The upper rear corner of an instrument's left end is open: a gap remains between the inner steel wall and the outer side panel. Design the visible piece that closes it.

Coordinates are x forward from the machine's rear and z up from the bench.

- The inner wall's outer face is 30 mm in from the machine's side. Screws come through it at (25, 445) and (120, 418).
- The side panel is 1.5 mm thick and flush with the machine's side. Its upper edge runs from (0, 443) to (172, 398), and should lap over the new piece.
- The top cover starts at z = 468 at the rear and falls forward at 12°. Its end must be hidden from the side.
- A hood swings 0.5 mm inside the wall's outer face. Nothing may stand higher than 510 mm.
- It carries no load, but people touch and wipe it. 400 a year, painted to match.

At 400 a year a mould for one trim piece is hard to justify, and folded sheet can't give a soft, closed corner. I mill it from ABS plate, which machines easily and takes paint.

It is a solid 28.5 mm thick, exactly the space between the back of the side panel and the inner wall. Its lower edge runs about 12 mm below the panel's edge, so the panel covers the joint. The top starts at 508 mm at the rear and falls to 459 mm in a slight curve, above the top cover all the way.

The upper outer edge gets a 12 mm radius, where hands and cloths pass. The hidden lower edges stay square. Two blind 2.8 mm holes take 3.5 mm tapping screws from inside the wall, so no fastener shows.

The model, in CadQuery:

```python
"""Cheek cap."""

import cadquery as cq

PANEL_T = 1.5
LEFT_OUT = 30
LEFT_IN = 32
EDGE_R = 12
CAP = [(0, 431), (169, 387), (189, 459), (97, 486, 1500), (0, 508)]
PILOT = 2.8
SCREW_LONG = 13
SCREW_SPOTS = [(25, LEFT_IN, 445), (120, LEFT_IN, 418)]

corners = [c[:2] for c in CAP]
crown_x, crown_z, crown_r = CAP[3]
outline = (
    cq.Sketch()
    .polygon(corners + corners[:1])
    .vertices(cq.selectors.NearestToPointSelector((crown_x, crown_z, 0)))
    .fillet(crown_r)
)

# the XZ workplane faces -Y, so the cap extrudes backwards from the panel
piece = (
    cq.Workplane("XZ", origin=(0, PANEL_T, 0))
    .placeSketch(outline)
    .extrude(-(LEFT_OUT - PANEL_T))
)

# round the outer edges along the top
piece = (
    piece.faces("<Y")
    .edges(
        cq.selectors.BoxSelector(
            (-1, PANEL_T - 1, CAP[2][1] - 1),
            (CAP[2][0] + 1, PANEL_T + 1, CAP[4][1] + 1),
            boundingbox=True,
        )
    )
    .fillet(EDGE_R)
)

# pilot holes for the tapping screws, with conical ends
deep = SCREW_LONG + 1
pilot_hole = (
    cq.Workplane("XY")
    .polyline([(0, 0), (PILOT / 2, 0), (PILOT / 2, -deep), (0, -deep - 0.3 * PILOT)])
    .close()
    .revolve(360, (0, 0, 0), (0, 1, 0))
)
for spot in SCREW_SPOTS:
    piece = piece.cut(pilot_hole.translate(spot))

result = piece
```
